A cage door turns on two upright pivots, one below it and one above, and each pivot needs a rail to stand on. The rail fits between two door posts 276 mm apart, made of 12 mm square tube. The pivot's axis is 113 mm to the right of the middle, in the middle of the posts' depth. Its square M5 weld nut, 9 mm wide and 4.2 high, sits on the face toward the door, and the screw's end comes 1.3 mm through it. The door weighs 0.8 kg, and a 0.3 kg bird may cling to its far edge: 11 N down and 4 N sideways at the pivot. With two to a cage, 30,000 are needed a year, for indoor use with wet cleaning.

The nut sets the section. A 12 mm square tube with 1.5 mm corners has a flat just 9 mm wide, which seats the 9 mm nut, and its faces line up with the posts. With a 1 mm wall in mild steel, 11 N at 25 mm from the post gives only about 3 MPa across the hole.

The tube is sawn square to 276 mm, so it drops between the posts and is welded round its ends. The hole is 5.5 mm, which clears the M5 thread. It is drilled in a jig through both walls, so the same piece serves below the door with its nut on top, and above the door with its nut underneath. After welding it is powder coated with the rest of the panel.

The model, in CadQuery:

```python
"""Hinge rail, centred on the origin; +z is to the right along the rail, and +x is up."""

import cadquery as cq

TUBE, TUBE_CORNER = 12, 1.5
WALL = 1
SCREW_HOLE = 5.5
ARCH_R = 144
ARCH_W = 2 * ARCH_R - TUBE
DOOR_GAP = 5
DOOR_X = ARCH_R - TUBE - DOOR_GAP
HINGE_X = DOOR_X - 14


def square_tube(size, length):
    outer = cq.Workplane("XY").box(size, size, length).edges("|Z").fillet(TUBE_CORNER)
    bore = (
        cq.Workplane("XY")
        .box(size - 2 * WALL, size - 2 * WALL, length)
        .edges("|Z")
        .fillet(TUBE_CORNER - WALL)
    )
    return outer.cut(bore)


length = ARCH_W
size = TUBE

hinge_hole = (
    cq.Workplane("YZ", origin=(0, 0, HINGE_X))
    .circle(SCREW_HOLE / 2)
    .extrude(size / 2 + 1, both=True)
)

result = square_tube(size, length).cut(hinge_hole)
```
